The task is a gear that passes a piston's push on to a needle slide, one to one. Origin: the middle of its pin.
- Pin: hardened, Ø3 m6, fixed at both ends.
- Driving rack: pitch line 9.2 from the pin's axis, teeth 7.35 wide.
- Driven rack on the slide: pitch line also 9.2 from the axis, teeth 5.5 wide. Both have module 0.8 and a 20° pressure angle, and are centred along the pin.
- The housing leaves 19.8 along the pin.
- Motion: 44° back and forth, 3.6 million times a year, on grease renewed yearly.
- Tooth load: up to 63 N when working at 6 bar, 226 N if its needle row jams.
- The gripper must stay light. 2,000 gears a year.

A pitch radius of 9.2 at module 0.8 means 23 teeth. In 44° only about three tooth pitches pass each mesh, so all the wear falls on the same few teeth. That calls for a hard surface: I hob the gear from 16MnCr5, case-harden it and hone the bore.

The toothed rim is 4.8 wide, narrower than both racks, so it stays fully in mesh. A jam puts 226 / (4.8 x 0.8 x 0.33) = 178 MPa at the tooth root.

The hub runs 19.6 along the pin. That keeps the gear upright and spreads at most 2 x 241 N over 3.03 x 19.6 mm, about 8 MPa, so a plain greased bore is enough. Five 3.5 mm holes through the web save weight.

CAD program (build123d, mm):

```python
"""Pinion."""

import math
from build123d import *

LEAD_IN = 0.3
DRILL_POINT = 140
MODULE, TEETH, PRESSURE_ANGLE, BACKLASH = 0.8, 23, 20, 0.06
PITCH_R = MODULE * TEETH / 2
TOOTH_PITCH = math.pi * MODULE
PINION_W, HUB_D, PINION_L, ROOT_R = 4.8, 4.8, 19.6, 0.25
WEB_HOLES, WEB_HOLE_D, WEB_CIRCLE_D = 5, 3.5, 8.8
PIN_RUN_D = 3.03


def point_length(d, angle=DRILL_POINT):
    return d / 2 / math.tan(math.radians(angle / 2))


def facing(at, normal):
    return Plane(at, z_dir=normal).location


def half_section(points):
    """A sketch of (radius, height) points, to be revolved about Z."""
    with BuildSketch(Plane.XZ) as section:
        with BuildLine():
            Polyline(*points, close=True)
        make_face()
    return section.sketch


def drilled(d, depth, angle=DRILL_POINT, mouth=0):
    """A hole down from z = 0 with its drill point; mouth is its chamfer."""
    rim = [(d / 2 + mouth, 0), (d / 2, -mouth)] if mouth else [(d / 2, 0)]
    with BuildPart() as hole:
        revolve(half_section([(0, 0), *rim, (d / 2, -depth), (0, -depth - point_length(d, angle))]), Axis.Z)
    return hole.part


pressure = math.radians(PRESSURE_ANGLE)
base, root, tip = PITCH_R * math.cos(pressure), PITCH_R - 1.25 * MODULE, PITCH_R + MODULE

def flank_point(radius, side):
    roll = math.acos(min(base / radius, 1))
    angle = (TOOTH_PITCH / 2 - BACKLASH) / 2 / PITCH_R + math.tan(pressure) - pressure - math.tan(roll) + roll
    return radius * math.cos(angle), side * radius * math.sin(angle)

with BuildPart() as pinion:
    with BuildSketch(mode=Mode.PRIVATE) as tooth:
        with BuildLine():
            for side in (1, -1):
                Spline(*[flank_point(base + (tip - base) * (k / 5) ** 2, side) for k in range(6)])
                Line(flank_point(root - MODULE, side), flank_point(base, side))
            ThreePointArc(flank_point(tip, 1), (tip, 0), flank_point(tip, -1))
            Line(flank_point(root - MODULE, 1), flank_point(root - MODULE, -1))
        make_face()
    with BuildSketch() as wheel:
        with PolarLocations(0, TEETH):
            add(tooth.sketch)
        Circle(root)
        fillet([corner for corner in wheel.vertices() if abs(math.hypot(corner.X, corner.Y) - root) < 0.01], ROOT_R)
        with PolarLocations(WEB_CIRCLE_D / 2, WEB_HOLES):
            Circle(WEB_HOLE_D / 2, mode=Mode.SUBTRACT)
    extrude(amount=PINION_W / 2, both=True)
    Cylinder(HUB_D / 2, PINION_L)
    levels = pinion.edges().group_by(Axis.Z)
    chamfer(levels[0] + levels[-1], LEAD_IN)
    with Locations(*[facing((0, 0, end * PINION_L / 2), (0, 0, end)) for end in (1, -1)]):
        add(drilled(PIN_RUN_D, PINION_L / 2, 180, LEAD_IN), mode=Mode.SUBTRACT)

result = pinion.part
```
